- Lower wall of the outermost arm of a demolition robot: a welded box with two side plates, 76 mm apart inside.
- Datum: the arm's inner pivot, x along the arm, y up.
- A pivot tube, 66 mm across, lies at (0, 0). The wall must tie into it.
- A cylinder's eye, 50 mm across, swings on a pin at (145, -80), below the wall.
- The side plates' lower edge rises over a hollow of 60 mm radius centred at (262, -126). It then runs straight to a 45 mm corner centred at (720, -32).
- A 52 mm tube crosses the box at (665, -30).
- The upper wall is about 91 mm above this one at x = 260.
- Bending there reaches 8 kN·m with a jammed chisel.
- 150 a year.

The wall has to pass over the cylinder's eye and then drop to the arm's lower edge, so it needs one fold. From the pivot tube it slopes down to (260, -61), bends by about 10° and runs on to (725, -71). It clears the eye by 17 mm and the crossing tube by about 7 mm.

Starting at the tube, with a weld there, closes the box right up to the pivot. If the wall stopped beyond the eye, the side plates and the upper wall would have to carry the bending past the cylinder without it.

From the fold on, the outer face lies 5 to 6 mm inside the side plates' edges, which leaves a ledge for the fillet welds.

In 6.35 mm S355 the wall has 76 x 6.35 = 483 mm². If it carried all the bending, 8 kN·m / 91 mm = 88 kN would give 182 MPa; the side plates take part of that. It is laser-cut and folded to a 15 mm inside radius.

The part in CadQuery (millimetres):

```python
"""Third arm belly."""

import cadquery as cq

T6 = 6.35
NARROW = 38  # inside of the first and third arms' sides; the second arm forks over both
ARM3_BELLY = [(31, -13.5), (260, -61, 15), (725, -71)]  # runs on over the cylinder's eye to the hub
Z = cq.Vector(0, 0, 1)

start, bend, end = (cq.Vector(*p[:2]) for p in ARM3_BELLY)
radius = ARM3_BELLY[1][2]  # inside radius of the bend
u, v = (bend - start).normalized(), (end - bend).normalized()

# the sheet lies to the left of the path
inner_start = start + Z.cross(u) * T6
inner_bend = bend + Z.cross(u + v) * (T6 / (1 + u.dot(v)))
inner_end = end + Z.cross(v) * T6
section = [start, bend, end, inner_end, inner_bend, inner_start]

belly = (
    cq.Workplane("XY")
    .workplane(offset=-NARROW)
    .polyline([(p.x, p.y) for p in section])
    .close()
    .extrude(2 * NARROW)
    .edges(cq.selectors.NearestToPointSelector(bend.toTuple()))
    .fillet(radius + T6)
    .edges(cq.selectors.NearestToPointSelector(inner_bend.toTuple()))
    .fillet(radius)
)

result = belly
```
